Three small servo motors and a circuit board sit in the rear of a robot's elbow. They need a cover that a fitter can take off. Datum: the elbow's centreline and the seam with the cast housing; distances run backward from the seam.

- At the seam the housing is a rounded square, 232 mm across. The cover should carry on its shape.
- The motors are 60 mm square and stand in a row, at (0, 0) and (0, ±66). They reach 25 mm past the seam. Their cables need about 40 mm more to bend.
- Four 14 mm metal posts end 64 mm back, at (±50, ±84). Each has an M6 thread and a 10 mm nose, 4 mm long.
- Two 18 mm conduits enter from behind through M25 cable glands with 30 mm nuts.

It faces spatter, dust and tugs from the conduits, and it rides on a fast arm. We need 20 a year.

A rounded shell with bosses inside would be moulded in quantity, but 20 a year never repay a mould. I print it in PA12, which is light and tough, and paint it.

It reaches 76 mm behind the seam and has a 4 mm wall, so the cables get 47 mm behind the motors. The outline matches the housing at the seam, tapers slightly and ends in 20 mm rounded edges.

At each post a 26 mm boss has a 4 mm floor, and the post's nose passes right through it. Screw and washer therefore clamp on metal, and the plastic cannot creep and let the screw go slack. The washers sit in 19 mm pockets.

The gland holes are 25.4 mm, at (62, ±44), beside the row of motors. Inside, a flat 35 mm spot gives each nut an even seat.

A bare rim against the housing would let dust in, because a print this wide can be some tenths of a millimetre out of flat. The rim therefore stops 2 mm short of the seam and carries a glued-on strip of soft closed-cell foam, 4 mm wide and 3 mm thick. The posts set the gap, so the foam is squeezed by 1 mm and makes up for an uneven rim. It is silicone foam, which withstands the odd bead of spatter that lands in the gap.

The model, in CadQuery:

```python
"""Elbow cap. X runs forward along the elbow's centreline, with the seam at x = -80, so the cap reaches back to x = -156. Places across it are (y, z)."""

import math
import cadquery as cq


def grid_of(us, vs):
    return [(u, v) for u in us for v in vs]


def both(size, middle=0):
    return (middle - size, middle + size)


ELBOW_SEAM = -80
ELBOW_CAP_END, ELBOW_CAP_WALL = -156, 4
RIM_GAP = 2  # between rim and housing; a 3 mm foam strip, glued to the rim, is squeezed into it
ELBOW_CAP_ROWS = [(ELBOW_CAP_END, 108), (-120, 112), (ELBOW_SEAM, 116)]  # x, half the width and height
ELBOW_CAP_POWER, ELBOW_CAP_EDGE = 4.5, 20
CAP_PILLARS, CAP_GLANDS = grid_of(both(50), both(84)), grid_of([62], both(44))


def section(x, half, slope):
    """The outline across X at x, nearly square. Both halves lean in from the middle by slope, the draft."""
    edges = []
    lean = min(slope * half, 0.6 * half)
    power = 2 / ELBOW_CAP_POWER
    for high in (half, -half):
        fine = []
        for k in range(401):
            t = k * math.pi / 400
            rise = math.sin(t) ** power if 0 < k < 400 else 0
            across = math.copysign(abs(math.cos(t)) ** power, math.cos(t))
            fine.append(cq.Vector(x, (half - lean * rise) * across, high * rise))
        run = [0]
        for a, b in zip(fine, fine[1:]):
            run.append(run[-1] + (b - a).Length)
        points = [fine[0]]
        for k in range(1, 12):
            s = run[-1] * k / 12
            i = sum(r <= s for r in run) - 1
            points.append(fine[i] + (fine[i + 1] - fine[i]) * ((s - run[i]) / (run[i + 1] - run[i])))
        points.append(fine[-1])
        ways = [cq.Vector(0, -lean, way * high).normalized() * (run[-1] / 12) for way in (1, -1)]
        edges.append(cq.Edge.makeSpline(points, tangents=ways, parameters=list(range(13)), scale=False))
    return cq.Wire.assembleEdges(edges)


def rounded(x, half, depth):
    """Rows that close the end over depth, flat with an edge of that radius."""
    steps = (0.12, 0.2, 0.3, 0.4, 0.5, 0.6, 0.7, 0.8, 0.87, 0.93, 0.97, 0.99, 1)
    return [(x + depth * (1 - math.sqrt(1 - f * f)), half - depth * (1 - f)) for f in steps]


def even(rows, count=20):
    """Rows at even steps, on curves that pass through the given ones and never overshoot them: a loft through uneven sections bulges."""
    steps = [math.hypot(b[0] - a[0], b[1] - a[1]) for a, b in zip(rows, rows[1:])]
    rates = [[(v - u) / h for u, v in zip(a, b)] for a, b, h in zip(rows, rows[1:], steps)]
    slopes = [
        rates[0],
        *([2 * p * q / (p + q) if p * q > 0 else 0 for p, q in zip(a, b)] for a, b in zip(rates, rates[1:])),
        rates[-1],
    ]
    out = []
    for i in range(count):
        s, k = i * sum(steps) / (count - 1), 0
        while k < len(steps) - 1 and s > steps[k]:
            s, k = s - steps[k], k + 1
        t, h = s / steps[k], steps[k]
        out.append(tuple(
            (1 + 2 * t) * (1 - t) ** 2 * a + t * (1 - t) ** 2 * h * p + t * t * (3 - 2 * t) * b + t * t * (t - 1) * h * q
            for a, b, p, q in zip(rows[k], rows[k + 1], slopes[k], slopes[k + 1])
        ))
    return out


def neighbours(rows):
    return [(rows[max(k - 1, 0)], rows[min(k + 1, len(rows) - 1)]) for k in range(len(rows))]


def body(rows, wall=0.0, past=1.0, draft=1.5):
    """A smooth solid along X through rows (x, half), closed at its first x with a rounded edge.
    With wall: the room inside, which runs past the open end."""
    if wall:
        rows = [
            (x, half - wall * math.hypot(1, (b[1] - a[1]) / (b[0] - a[0])))
            for (x, half), (a, b) in zip(rows, neighbours(rows))
        ]
        rows[-1] = (rows[-1][0] + past, rows[-1][1])
    x, half = rows[0]
    rows = even(rounded(x + wall, half, ELBOW_CAP_EDGE - wall) + rows[1:])
    wires = []
    for (x, half), (a, b) in zip(rows, neighbours(rows)):
        steep = min(math.hypot(1, (b[1] - a[1]) / (b[0] - a[0])), 4)
        wires.append(section(x, half, math.tan(math.radians(draft)) * steep))
    return cq.Workplane(obj=cq.Solid.makeLoft(wires))


def discs(level, points, d, height):
    """Cylinders along X from that level; a negative height runs backward."""
    return cq.Workplane("YZ", origin=(level, 0, 0)).pushPoints(points).circle(d / 2).extrude(height)


PILLAR_END, PILLAR_NOSE = ELBOW_CAP_END + 12, (10, 4)  # the nose passes through the cap, so that screw and washer clamp on metal


def make_elbow_cap():
    beyond_rim = cq.Workplane("YZ", origin=(ELBOW_SEAM - RIM_GAP, 0, 0)).rect(300, 300).extrude(20)
    return (
        body(ELBOW_CAP_ROWS)
        .cut(body(ELBOW_CAP_ROWS, ELBOW_CAP_WALL))
        .cut(beyond_rim)
        .union(discs(ELBOW_CAP_END + 3.5, CAP_PILLARS, 26, 12))
        .cut(discs(PILLAR_END, CAP_PILLARS, 14.4, 5))
        .cut(discs(PILLAR_END, CAP_PILLARS, PILLAR_NOSE[0] + 0.4, -13))
        .cut(discs(PILLAR_END - PILLAR_NOSE[1], CAP_PILLARS, 19, -10))
        .cut(discs(ELBOW_CAP_END + 6, CAP_GLANDS, 25.4, -8))
        .cut(discs(ELBOW_CAP_END + ELBOW_CAP_WALL, CAP_GLANDS, 35, 2))
    )


result = make_elbow_cap()
```
